Two links, one on each side, join the lever of a heat press to its plunger.

- Pin centres are 44 mm apart.
- Lever and plunger tongue are both 7.94 mm thick, on a common centre plane. The link's inner face at each pin lies 4.2 mm from that plane.
- Each pin is stepped: a 7 mm journal runs in one link, and a 5.5 mm tail is riveted over the other. The two pins are put in from opposite sides, and one part number must serve both links.
- With the press open, the links' middle passes the lever's pivot. A bracket ear 17.5 mm wide and 15 mm across is there, with a 10 mm pin head reaching 11.05 mm from the centre plane.
- Load: the pair pushes 3.5 kN when closed.
- 40,000 a year.

A straight strip would run into the pivot, so the link is bowed outwards by 7.6 mm at its middle. That puts its inner face 11.8 mm from the centre plane, 0.8 mm clear of the pin's head. The eyes stay flat where the pins bear.

The bow costs strength. Each link pushes 1,750 N with a 7.6 mm offset. On a 15 x 3.42 mm section that gives 456 MPa of bending and 34 MPa of compression, about 490 MPa in all. Plain C45 yields at around 340 MPa, so I stamp and bend the link from C45 strip, then harden it and temper it to 34–38 HRC. It then yields at around 800 MPa, 1.6 times the stress; left untempered, it could snap. The 7.1 mm hole ends only 1.45 mm from a bend, so both holes are pierced after bending. Zinc plating keeps off rust. At this hardness the links must be baked at about 200 °C straight after plating, or hydrogen from the bath could crack them.

One eye is 7.1 mm for the journal and the other 5.6 mm for the tail. Turned end for end, the same piece serves the other side.

CAD program (CadQuery, mm):

```python
"""Link. Bowed to pass the bracket's ear. Its eyes lie on z = 0; the wide one takes the rivet's shoulder."""

import math

import cadquery as cq

LINK = 44
LINK_W = 15
LINK_T = 3.42
LINK_EYE = 5
BOW_R = 5.2
BOW_ANGLE = 50
BOW_FLAT = 3.5
PIN_D = 7
TAIL_D = 5.5
PIN_PLAY = 0.1

outer = BOW_R + LINK_T
run = math.sin(math.radians(BOW_ANGLE))
rise = 1 - math.cos(math.radians(BOW_ANGLE))
eye = LINK / 2 - LINK_EYE
crown = eye - (outer + BOW_R) * run - BOW_FLAT * math.cos(math.radians(BOW_ANGLE))

# Half of the bowed strip: along the underside to the middle, back along the top
link = (
    cq.Workplane("YZ")
    .moveTo(LINK / 2 + LINK_W, 0)
    .hLineTo(eye)
    .tangentArcPoint((-outer * run, outer * rise))
    .polarLine(BOW_FLAT, 180 - BOW_ANGLE)
    .tangentArcPoint((-BOW_R * run, BOW_R * rise))
    .hLineTo(0)
    .vLine(LINK_T)
    .hLineTo(crown)
    .tangentArcPoint((outer * run, -outer * rise))
    .polarLine(BOW_FLAT, -BOW_ANGLE)
    .tangentArcPoint((BOW_R * run, -BOW_R * rise))
    .hLineTo(LINK / 2 + LINK_W)
    .close()
    .extrude(LINK_W, both=True)
    .mirror("XZ", union=True)
)

link = link.intersect(
    cq.Workplane("XY").slot2D(LINK + LINK_W, LINK_W, 90).extrude(LINK_W)
)

for y, d in ((LINK / 2, PIN_D), (-LINK / 2, TAIL_D)):
    link = link.cut(
        cq.Workplane("XY").center(0, y).circle((d + PIN_PLAY) / 2).extrude(LINK_W)
    )

result = link
```
